Under a drone's control box, this part holds one servo and one sliding pin from which 5 kg of cargo hangs. The datum is the middle of the box's underside, x across and y along. Screws come down through the box at (25.5, −11.5), (30.5, 3.5) and (25.5, 41), all M3, with 2 mm spring pins at (25.5, −3.5) and (25.5, 33). The servo's ears seat at x = 19.5; its body, 40 × 20.2 mm, is centred at y = 21, 16 mm down, with ear holes on 49.5 × 10 mm, and its crank and link work outboard, beyond y = 7. The 4 mm pin slides along y at x = 27, 30 mm down, in a bush 5.5 mm across and 15 mm long that ends at y = 7. Rings up to 7 mm thick hang on it at y = −13.5, pulling 49 N, or 147 N at proof. Make 600 a year, for outdoor use.

Servo seat, pin bore and screw face must stay true to one another, so I mill all three in one piece of 6061-T6, then tumble it.

A 3 mm web carries the servo in a 40.6 × 20.6 mm window with four M3 threads. Only the hook is thick, 11.5 mm, to surround the bush. The seat is reamed to 5.5 mm and has a floor that the bush is pressed against. The load slot is 8.5 mm wide and 18 mm deep with a chamfered mouth, and the cheek beyond it is bored 4.3 mm so that the pin stands clear.

The load hangs 6 mm outboard of the web's middle. Beside the lightening eye, 147 N × 6 mm on about 10.7 mm of web gives 55 MPa of 240.

The flange is 3 mm thick and 9.5 mm wide, widening to 15.5 mm over the hook for the screw at x = 30.5. The spring-pin holes are blind, 2.2 mm deep. The window also has a notch, and there is a 5 mm hole in the tail.

CAD program (FreeCAD, mm):

```python
"""Bracket.

The solid's x runs along the box, as the brief's y does. Its y is height, with the box's underside at y = 35.5.
Its z counts outboard from the servo's seat, which is the brief's x = 19.5.
The constants named X, Y and Z, and the places of the flange's holes, keep the brief's directions, with Z as height.
"""

import FreeCAD as App
import Part
from FreeCAD import Vector

REAM_STOCK = 0.2
LEAD_IN = 0.3
BOX_L = 100
BOX_Z = 35.5
SERVO_Y, SERVO_Z = 31, 19.5
SHAFT_OFFSET = 10
EAR_HOLES = (49.5, 10)
WEB_X, WEB_T, HOOK_T = 19.5, 3, 11.5
FLANGE_T, FLANGE_W, FLANGE_Y0, FLANGE_Y1 = 3, 9.5, -16, 50
TAB_W, TAB_Y1 = 15.5, 8
WEB_BOTTOM, GUIDE_Y, GUIDE_H, HOOK_H = 6.3, 7, 9.1, 21.2
SLOT_Y, SLOT_W, SLOT_H, SLOT_R, SLOT_LEAD = -13.5, 8.5, 18, 3.5, 1.2
CHEEK = ((-20.3, 0), (-22.4, 7.8), (-19.8, 16.5))
WAIST = (CHEEK[-1], (-18.6, 21), (-20.2, 25.3))
NOSE = (WAIST[-1], (-21.7, 29.6), (-17.5, BOX_Z))
HEEL = ((42, WEB_BOTTOM), (46.2, 7.6), (49, 11))
TAIL = ((51.5, 19), (51.6, 22), (49.6, 25.6))
NECK = (TAIL[-1], (48.5, 28.6), (FLANGE_Y1, 31.5))
HOOK_BACK, HOOK_R = ((-8.3, HOOK_H), (-4.3, GUIDE_H)), 3.5
EYE_CORNERS, EYE_R = ((-16, 29.7), (-14, 24.7), (-9.3, 29.7)), 2.5
WINDOW_L, WINDOW_W, WINDOW_R = 40.6, 20.6, 1.6
NOTCH_Y, NOTCH_W, NOTCH_TOP = 14.8, 9, 31.8
TAIL_HOLE_Y, TAIL_HOLE_D = 47.8, 5
PIN_X, PIN_Z, BORE_D = 27, 5.5, 4.3
BUSH_SEAT = 5.5
BUSH_L = 15
SEAT_RUNOUT = 0.5
FLANGE_SCREWS = ((25.5, -11.5), (30.5, 3.5), (25.5, 41))  # x, y
FLANGE_DOWELS = ((25.5, -3.5), (25.5, 33))
DOWEL_DEPTH = 2.2
DOWEL_D = 2


def span(x0, x1, y0, y1, height, radius=0.0):
    """A block between two pairs of limits, with its upright edges rounded."""
    box = Part.makeBox(x1 - x0, y1 - y0, height, Vector(x0, y0, 0))
    if radius:
        box = box.makeFillet(radius, [e for e in box.Edges if e.BoundBox.ZLength > height / 2])
    return box


def near(edges, *points):
    """The upright edges that stand on the given points."""
    return [e for e in edges if any(abs(e.CenterOfMass.x - x) + abs(e.CenterOfMass.y - y) < 0.01 for x, y in points)]


def polyline(*points):
    return Part.makePolygon([Vector(x, y, 0) for x, y in points])


def arc(*points):
    return Part.Arc(*[Vector(x, y, 0) for x, y in points]).toShape()


EAR_SCREWS = [(SERVO_Y - SHAFT_OFFSET + a * EAR_HOLES[0] / 2, SERVO_Z + b * EAR_HOLES[1] / 2) for a in (-1, 1) for b in (-1, 1)]


def bracket_outline(height):
    """The web with the load slot."""
    edges = [arc(*CHEEK), arc(*WAIST), arc(*NOSE)]
    edges += polyline(NOSE[-1], (FLANGE_Y1, BOX_Z), NECK[-1]).Edges
    edges += [arc(*NECK[::-1]), arc(*TAIL[::-1])]
    edges += polyline(TAIL[0], HEEL[-1]).Edges
    edges += [arc(*HEEL[::-1])]
    edges += polyline(HEEL[0], (GUIDE_Y, WEB_BOTTOM), (GUIDE_Y, 0), CHEEK[0]).Edges
    outline = Part.Face(Part.Wire(edges)).extrude(Vector(0, 0, height))
    outline = outline.makeFillet(HOOK_R, near(outline.Edges, (GUIDE_Y, WEB_BOTTOM)))
    outline = outline.cut(span(SLOT_Y - SLOT_W / 2, SLOT_Y + SLOT_W / 2, -SLOT_H, SLOT_H, height, SLOT_R))
    return outline.makeChamfer(SLOT_LEAD, near(outline.Edges, (SLOT_Y - SLOT_W / 2, 0), (SLOT_Y + SLOT_W / 2, 0)))


def bracket_windows():
    """The servo window with its notch, and the lightening eye above the hook."""
    eye = Part.Face(polyline(*EYE_CORNERS, EYE_CORNERS[0])).makeOffset2D(EYE_R).extrude(Vector(0, 0, WEB_T))
    x, y = SERVO_Y - SHAFT_OFFSET, SERVO_Z
    window = span(x - WINDOW_L / 2, x + WINDOW_L / 2, y - WINDOW_W / 2, y + WINDOW_W / 2, WEB_T, WINDOW_R)
    notch = span(NOTCH_Y - NOTCH_W / 2, NOTCH_Y + NOTCH_W / 2, SERVO_Z, NOTCH_TOP, WEB_T, WINDOW_R)  # round corners
    return eye, window, notch


web = bracket_outline(WEB_T)

hook_corners = ((-BOX_L / 2, HOOK_H), (-BOX_L / 2, 0), (GUIDE_Y, 0), (GUIDE_Y, GUIDE_H), *HOOK_BACK[::-1])
hook = Part.Face(polyline(*hook_corners, hook_corners[0])).extrude(Vector(0, 0, HOOK_T))
hook = hook.makeFillet(HOOK_R, near(hook.Edges, *HOOK_BACK))
hook = hook.common(bracket_outline(HOOK_T))

flange = span(FLANGE_Y0, FLANGE_Y1, BOX_Z - FLANGE_T, BOX_Z, FLANGE_W)
tab = span(FLANGE_Y0, TAB_Y1, BOX_Z - FLANGE_T, BOX_Z, TAB_W)
bracket = web.multiFuse([hook, flange, tab]).removeSplitter()

for window in bracket_windows():
    bracket = bracket.cut(window)
seat = min(bracket.Faces, key=lambda f: f.CenterOfMass.z)
inner_wires = [w for w in seat.Wires if not w.isSame(seat.OuterWire)]
bracket = bracket.makeChamfer(LEAD_IN, [e for wire in inner_wires for e in wire.Edges])

for x, y in EAR_SCREWS:
    bracket = bracket.cut(Part.makeCylinder(3 / 2, BOX_L, Vector(x, y, -BOX_L / 2)))
bracket = bracket.cut(Part.makeCylinder(TAIL_HOLE_D / 2, BOX_L, Vector(TAIL_HOLE_Y, SERVO_Z, -BOX_L / 2)))

along = Vector(1, 0, 0)
bracket = bracket.cut(Part.makeCylinder(BORE_D / 2, BOX_L, Vector(-BOX_L / 2, PIN_Z, PIN_X - WEB_X), along))
for d, depth in ((BUSH_SEAT, BUSH_L - SEAT_RUNOUT), (BUSH_SEAT - REAM_STOCK, BUSH_L)):
    bracket = bracket.cut(Part.makeCylinder(d / 2, depth, Vector(GUIDE_Y - depth, PIN_Z, PIN_X - WEB_X), along))
for y, r, direction in ((GUIDE_Y, BUSH_SEAT / 2 + LEAD_IN, -along), (CHEEK[1][0], BORE_D / 2 + LEAD_IN, along)):
    bracket = bracket.cut(Part.makeCone(r, 0, r, Vector(y, PIN_Z, PIN_X - WEB_X), direction))

for d, depth, places in ((3, FLANGE_T, FLANGE_SCREWS), (DOWEL_D, DOWEL_DEPTH, FLANGE_DOWELS)):
    for x, y in places:
        bracket = bracket.cut(Part.makeCylinder(d / 2, 2 * depth, Vector(y, BOX_Z - depth, x - WEB_X), Vector(0, 1, 0)))

result = bracket
Part.show(result)
```
